This body links the bend and twist joints of a 35 kg robot. Datum: where their axes cross; x runs forward along twist, y left along bend.

- Right: the bend reducer's flange, 190 across, fills y −82 to −68, with twelve M6 on a 176 circle. Its 158 mm body turns inside, to y −38.
- Front: the twist reducer seats at x 150. Its body is 98 across and 37 long, with twelve M5 on a 111 circle. Its input gear meets another at x 85.
- Left: a belt case lies on y 54, with a 37.92 mm spigot at x 85 and M6 screws at x 104 and 126, z ±42.
- Between them is the forearm's knuckle: radius 55 up to y 44, but 76 from y −38 to −28. The body swings ±125° round it.

Peak torques are 360 N m in bend and 200 in twist. The gears run in grease, with dust outside. 400 a year.

The body is a one-sided fork: a round cheek on the right, a bridge in front of the knuckle, and a flat on the left for the belt case. Weight here loads every joint behind it, so it is A356, sand cast with cores, heat treated to T6 and milled.

The cheek is 202 mm across, which leaves 6 mm round the 190 mm recess. Behind the recess a 161 mm bore clears the turning body by 1.5. At 360 N m each of the twelve M6 screws takes 360 / 0.088 / 12 = 341 N, which friction under the flange can hold.

The bridge starts at x 93, 17 mm clear of the knuckle's wide flange. Only the bosses round the gears reach further back, to x 60 at most, 5 mm from the round knuckle. A 38 mm bore takes the belt case's spigot, and a 98 mm bore the twist reducer. Grease ways above and below lead to the gears.

CAD program (FreeCAD, mm):

```python
"""Wrist body."""

import math

import FreeCAD as App
import Part
from FreeCAD import Vector

X, Y, Z = Vector(1, 0, 0), Vector(0, 1, 0), Vector(0, 0, 1)


def seat(origin, way):
    """A place on a face: its z points out of the metal."""
    across = Y if abs(way.x) > 0.9 else X
    return App.Placement(Vector(*origin), App.Rotation(across, way.cross(across), way, "ZXY"))


def offset(place, height):
    return place * App.Placement(Vector(0, 0, height), App.Rotation())


def placed(shape, place):
    return shape.transformed(place.toMatrix())


def polar(radius, degrees):
    return radius * math.cos(math.radians(degrees)), radius * math.sin(math.radians(degrees))


def spots(place, *points):
    return [App.Placement(place.multVec(Vector(u, v, 0)), place.Rotation) for u, v in points]


def ring(place, circle, count, start=0):
    """Places on a bolt circle, evenly spaced."""
    return spots(place, *[polar(circle / 2, start + 360 * k / count) for k in range(count)])


def grid(place, wide, high):
    return spots(place, *sorted({(i * wide / 2, j * high / 2) for i in (-1, 1) for j in (-1, 1)}))


STOCK, DRAFT, LEAD_IN = 3, 1.5, 0.8
PITCH = {4: 0.7, 5: 0.8, 6: 1}
ZERO_D, ZERO_DEPTH = 6, 7  # each joint has two reamed holes that a gauge lines up at its zero
B_FLANGE, B_THICK, B_CIRCLE, B_COUNT, B_BODY, B_LENGTH = 190, 14, 176, 12, 158, 44
T_CIRCLE, T_COUNT, T_BODY, T_LENGTH = 111, 12, 98, 37
KNUCKLE_RIGHT = -38
CHEEK_R, BRIDGE_X, BODY_END, BODY_LEFT = 101, 93, 150, 54
CROSS_X = 85
CROSS_BORE = 38
WRIST_PLUGS = [seat((106, 0, 58 * side), Z * side) for side in (1, -1)]  # inlet and outlet of T and its mitre gears
WRIST_PAD, WRIST_PAD_HOLES = seat((120, 32, 64), Z), (0, 18)  # for a cable clip
BELT_CASE_SCREWS = grid(seat((115, BODY_LEFT, 0), Y), 22, 84)
T_SEAT = seat((BODY_END, 0, 0), X)


def rounded(corners, inset=0):
    """A wire from corners (u, v) or (u, v, radius), a convex one drawn in by the inset."""
    points, joints = [Vector(c[0], c[1], 0) for c in corners], []
    for k, (corner, here) in enumerate(zip(corners, points)):
        a = (points[k - 1] - here).normalize()
        b = (points[(k + 1) % len(points)] - here).normalize()
        half = a.getAngle(b) / 2
        middle = (a + b).normalize()
        here = here + middle * (inset / math.sin(half))
        if len(corner) > 2:
            radius = corner[2] - inset
            leg = radius / math.tan(half)
            joints.append([here + a * leg, here + middle * (radius / math.sin(half) - radius), here + b * leg])
        else:
            joints.append([here])
    edges = []
    for joint, following in zip(joints, joints[1:] + joints[:1]):
        if len(joint) > 1:
            edges.append(Part.Arc(*joint).toShape())
        if (joint[-1] - following[0]).Length > 1e-6:
            edges.append(Part.LineSegment(joint[-1], following[0]).toShape())
    return Part.Wire(edges)


def centred(wide, high, radius):
    u, v = wide / 2, high / 2
    return [(-u, -v, radius), (u, -v, radius), (u, v, radius), (-u, v, radius)]


def block(place, corners, up, edge):
    """An outline drawn up from its parting plane with draft, and the far edges rounded."""
    top = rounded(corners, up * math.tan(math.radians(DRAFT)))
    top.translate(Vector(0, 0, up))
    solid = Part.makeLoft([rounded(corners), top], True, True)
    solid = solid.makeFillet(edge, [e for e in solid.Edges if e.CenterOfMass.z > up - 0.001])
    return placed(solid, place)


def revolved(profile, place):
    """A profile of (radius, height) or (radius, height, fillet) turned about the place's z."""
    section = Part.Face(rounded(profile))
    section.rotate(Vector(0, 0, 0), X, 90)
    return placed(section.revolve(Vector(0, 0, 0), Z, 360), place)


def rods(places, d, z0, z1):
    return [placed(Part.makeCylinder(d / 2, z1 - z0), offset(p, z0)) for p in places]


def bosses(places, d, depth):
    foot = d / 2 + depth * math.tan(math.radians(DRAFT))
    return [placed(Part.makeCone(foot, d / 2, depth), offset(p, -depth)) for p in places]


def register(d):
    """A spigot's bore that is too large for the boring head is finish milled, and gets a little more play"""
    return round(d + 0.02, 2)


def bore(place, d, depth, fit=False):
    """A bore, counterbore or spot face; a fit has a lead-in."""
    tools = rods([place], d, -depth, STOCK + 2)
    if fit:
        cone = Part.makeCone(d / 2 - 1, d / 2 + LEAD_IN, LEAD_IN + 1)
        tools.append(placed(cone, offset(place, -LEAD_IN - 1)))
    return tools


def tapped(places, d, depth, pitch=None, drill=None):
    pitch = pitch or PITCH[d]
    deep = drill or depth + 2 * pitch
    return rods(places, d, -depth, 0.5) + rods(places, d - pitch, -deep, 0)


def make_wrist_body():
    axis, line, cross = seat((0, 0, 0), Y), seat((0, 0, 0), X), seat((CROSS_X, BODY_LEFT, 0), Y)
    outer, inner = KNUCKLE_RIGHT - B_LENGTH, KNUCKLE_RIGHT - 2
    cheek = seat((0, outer, 0), -Y)
    cheek_holes = ring(offset(cheek, -B_THICK), B_CIRCLE, B_COUNT, 75)  # the first eight lie clear of the bridge

    # casting
    form = revolved([(0, outer - STOCK), (CHEEK_R, outer - STOCK), (CHEEK_R + 1, inner, 5), (0, inner)], axis)
    rows = [(BRIDGE_X, -80, 56, 54, 10), (108, -77, 56, 58, 26), (124, -69, 56, 61, 44), (142, -64, 56, 62, 56)]
    sections = []
    for x, y0, y1, half, radius in rows:
        outline = rounded([(y0, -half, radius), (0, -half - 1.5), (y1, -half, 12),
                           (y1, half, 12), (0, half + 1.5), (y0, half, radius)])
        sections.append(placed(outline, offset(line, x)))
    pieces = [
        Part.makeLoft(sections, True, False, False, 8),
        block(seat((0, inner - 1, 0), -Y), [(112, 44, 8), (50, 82, 8), (50, -82, 8), (112, -44, 8)], 38, 6),
        revolved([(0, 87), (24, 87, 4), (24, 112), (58, 112), (62, 134), (62, BODY_END + STOCK), (0, BODY_END + STOCK)], line),
        revolved([(0, -66), (25, -66, 10), (25, 2), (0, 2)], cross),
    ]
    pieces += bosses([offset(p, 2) for p in WRIST_PLUGS], 17, 10)
    pieces.append(block(offset(WRIST_PAD, -8), centred(18, 34, 5), 8, 1.5))
    for piece in pieces:
        form = form.fuse(piece).removeSplitter()
    core = rods([axis], B_BODY - 2, -120, inner + 1) + rods([line], 92, 115, 190)
    body = form.cut(core).removeSplitter()

    # machining
    through = inner - outer - B_THICK + 1
    cuts = rods([cheek], 2 * CHEEK_R + 4, 0, STOCK + 2)
    cuts += bore(cheek, register(B_FLANGE), B_THICK, fit=True)
    cuts += bore(offset(cheek, -B_THICK), B_BODY + 3, through)
    cuts += tapped(cheek_holes[:8], 6, 17, drill=through)
    cuts += tapped(cheek_holes[8:], 6, 17)
    cuts += rods([T_SEAT], 128, 0, STOCK + 2)
    cuts += bore(T_SEAT, T_BODY, T_LENGTH + 1, fit=True)
    cuts += bore(offset(T_SEAT, -T_LENGTH - 1), 36, 18.5)
    cuts += tapped(ring(T_SEAT, T_CIRCLE, T_COUNT, 15), 5, 10)
    pocket = Part.Face(rounded(centred(102, 150, 11))).extrude(Vector(0, 0, 10))
    cuts.append(placed(pocket, seat((88, BODY_LEFT, 0), Y)))
    cuts += bore(cross, CROSS_BORE, BODY_LEFT + 6, fit=True)
    cuts += tapped(BELT_CASE_SCREWS, 6, 12)
    cuts += tapped(grid(WRIST_PAD, *WRIST_PAD_HOLES), 4, 10)
    # a plug's seat and the drilling under it
    cuts += tapped([offset(p, 2) for p in WRIST_PLUGS], 10, 10, pitch=1, drill=46)
    cuts += rods([seat((138, 0, -63.5), -Z)], ZERO_D, -ZERO_DEPTH, 0.5)
    return body.cut(cuts).removeSplitter()


result = make_wrist_body()
Part.show(result)
```
